This part joins the front bumper of a 600 kg floor scrubber to its frame, one on each side. The bumper must come off from outside for repair.

Datum: front face and underside of the frame's front cross tube, which is 40 mm deep. A steel plate continues forward for 118 mm with its underside at the same level.
- Bumper arm: 6 mm thick and 28 mm high, with its inner face 245 mm from the machine's middle. Its 9 mm holes lie 2, 38, 155 and 185 mm ahead of the datum and 22 mm below it.
- The bumper's shelf starts 210 mm ahead.
- A charging contact block reaches to 230 mm from the middle.
- From about 125 mm ahead, the floor of the water tank lies above the arm, 5 mm below the datum.
- Load: 600 N downward per side, 450 mm ahead, when someone steps on the bumper. 1.5 kN rearward in a bump.
- Wet floors.
- 1,000 a year.

Stepping on the bumper is the hard case, as it bends the joint where the frame's plate ends. A plate on edge is stiff in that direction, so the hanger is 8 mm S235, laser cut and welded under the cross tube and the plate.

Ahead of the weld it is 31 mm deep. The moment there is 600 × (450 − 110) = 204 N m. Even if the bumper arm took none of it, 204,000 / 1,281 mm³ gives 159 MPa, below the yield of 235.

The four holes are tapped M8 in the plate, so the arm's screws go in from outside and no one has to hold a nut. At 8 mm that is just over six turns of thread. The two pairs of screws stand well apart, which keeps their forces low. The front end stops 8 mm short of the bumper's shelf, and the lower edge runs 3 mm below the arm.

The model, in CadQuery:

```python
"""Bumper hanger, in the side view: x runs forward from the rear axle, y up from the floor, and z through the plate.
The brief's datum, the cross tube's front face and underside, is at x = 810, y = 260."""

import cadquery as cq

FRAME_TOP = 320
RAIL = (40, 60)
FRAME_UNDER = FRAME_TOP - RAIL[1]
TAPPED_T = 8
BUMPER_Z = (224, 252)
BUMPER_BOLTS_Y = (812, 848, 965, 995)

BUMPER_MID = sum(BUMPER_Z) / 2

plate = (
    cq.Workplane("XY")
    .polyline([
        (742, FRAME_UNDER),
        (742, BUMPER_Z[0] - 3),
        (1012, BUMPER_Z[0] - 3),
        (1012, BUMPER_Z[1]),
        (925, BUMPER_Z[1]),
        (920, FRAME_UNDER),
    ])
    .close()
    .extrude(TAPPED_T)
    .edges("|Z").edges("<Y").fillet(5)
    .faces(">Z").workplane(origin=(0, 0, 0))
    .pushPoints([(y, BUMPER_MID) for y in BUMPER_BOLTS_Y])
    .hole(8)
)

result = plate
```
